On a fixed, hardened 1.5 mm pin in a servo, this pinion spins at up to 4,250 rpm in grease. Counting from its foot, which runs on a brass pad, an acetal wheel is moulded round it from 0.1 to 1.3 mm and must neither turn nor slide on it. Above that it drives a 50-tooth brass wheel (module 0.3, 20°, profile shift -0.4) at 9.0 mm centre distance, with teeth between 1.8 and 3.1 mm; the ratio is 5 to 1. The next gear on the same pin begins at 3.55 mm. Stall torque is 0.026 N·m. Production takes 30,000 a year.

Ten teeth follow from the ratio. So few would be undercut and thin at the root, so I shift the profile by +0.4, which gives a 3.84 mm tip diameter and leaves 0.48 mm of steel between root and bore.

These teeth work five times as often as the wheel's and the bore is a fast bearing, so the material is 16MnCr5, case-hardened. The bore is reamed to 1.53 mm before hardening. It is too fine for the shop to grind afterwards, and the 0.03 mm of play allows for what the quench does.

The teeth run the full 3.5 mm length. In the lower part they key the moulded wheel against turning. A groove 0.5 mm wide, cut into them down to 3.2 mm diameter, fills with acetal and stops the wheel from sliding. Hobbing on the bore keeps the teeth true to it.

The model, in CadQuery:

```python
"""First pinion."""

import math
import cadquery as cq

BREAK = 0.1
FIRST_PINION = (0.3, 10, 0.4, 0.02)
PRESSURE_ANGLE = 20
FAST_BORE = 1.53
BORE_SINK = 0.15
FIRST_LONG = 3.5
FIRST_FACE = 1.2
FIRST_SET_BACK = 0.1
KEY_GROOVE_D, KEY_GROOVE_WIDE = 3.2, 0.5  # a groove in the first pinion's teeth, which the moulded wheel fills


def tan(degrees):
    return math.tan(math.radians(degrees))


def turned(points):
    """A solid turned about the Z axis, from the (radius, height) points of its half section."""
    return cq.Workplane("XZ").polyline(points).close().revolve(360, (0, 0, 0), (0, 1, 0))


def tip_d(gear):
    module, count, shift, _ = gear
    return module * (count + 2 + 2 * shift)


def tooth_gaps(gear, low, high):
    """The gaps between the involute teeth of a gear; a tooth stands on +X."""
    module, count, shift, thinning = gear
    pitch, tip, step = module * count / 2, tip_d(gear) / 2, 2 * math.pi / count
    base, root = pitch * math.cos(math.radians(PRESSURE_ANGLE)), tip - 2.25 * module
    start, end = max(base, root + 0.4 * module), tip + 0.05 * module

    def involute(r):
        a = math.acos(min(base / r, 1))
        return math.tan(a) - a

    def flank(r, side):
        half_tooth = (module * (math.pi / 2 + 2 * shift * tan(PRESSURE_ANGLE)) - thinning) / (2 * pitch) + involute(pitch) - involute(r)
        a = side * (step / 2 - half_tooth)
        return (r * math.cos(a), r * math.sin(a))

    radii = [start + (end - start) * f for f in (0, 0.15, 0.4, 0.7, 1)]
    gap = (
        cq.Workplane("XY", origin=(0, 0, low))
        .spline([flank(r, -1) for r in radii])
        .lineTo(tip + module, 0)
        .lineTo(*flank(end, 1))
        .spline([flank(r, 1) for r in reversed(radii)])
        .threePointArc((root, 0), flank(start, -1))
        .close()
        .extrude(high - low)
        .val()
    )
    return cq.Workplane("XY").polarArray(0, 180 / count, 360, count).eachpoint(lambda loc: gap.moved(loc))


def cut_gear(section, gear, low, high):
    """A turned blank, with teeth from one height to another."""
    return turned(section).cut(tooth_gaps(gear, low, high))


def sunk_bore(d, long, sink=BORE_SINK):
    """The inner side of a half section, from the top down: a bore with a lead-in at both mouths."""
    return [(d / 2 + sink, long), (d / 2, long - sink), (d / 2, sink), (d / 2 + sink, 0)]


tip, groove = tip_d(FIRST_PINION) / 2, FIRST_SET_BACK + (FIRST_FACE - KEY_GROOVE_WIDE) / 2
section = [(tip, 0), (tip, groove), (KEY_GROOVE_D / 2, groove), (KEY_GROOVE_D / 2, groove + KEY_GROOVE_WIDE), (tip, groove + KEY_GROOVE_WIDE),
           (tip, FIRST_LONG - BREAK), (tip - BREAK, FIRST_LONG), *sunk_bore(FAST_BORE, FIRST_LONG)]

result = cut_gear(section, FIRST_PINION, 0, FIRST_LONG)
```
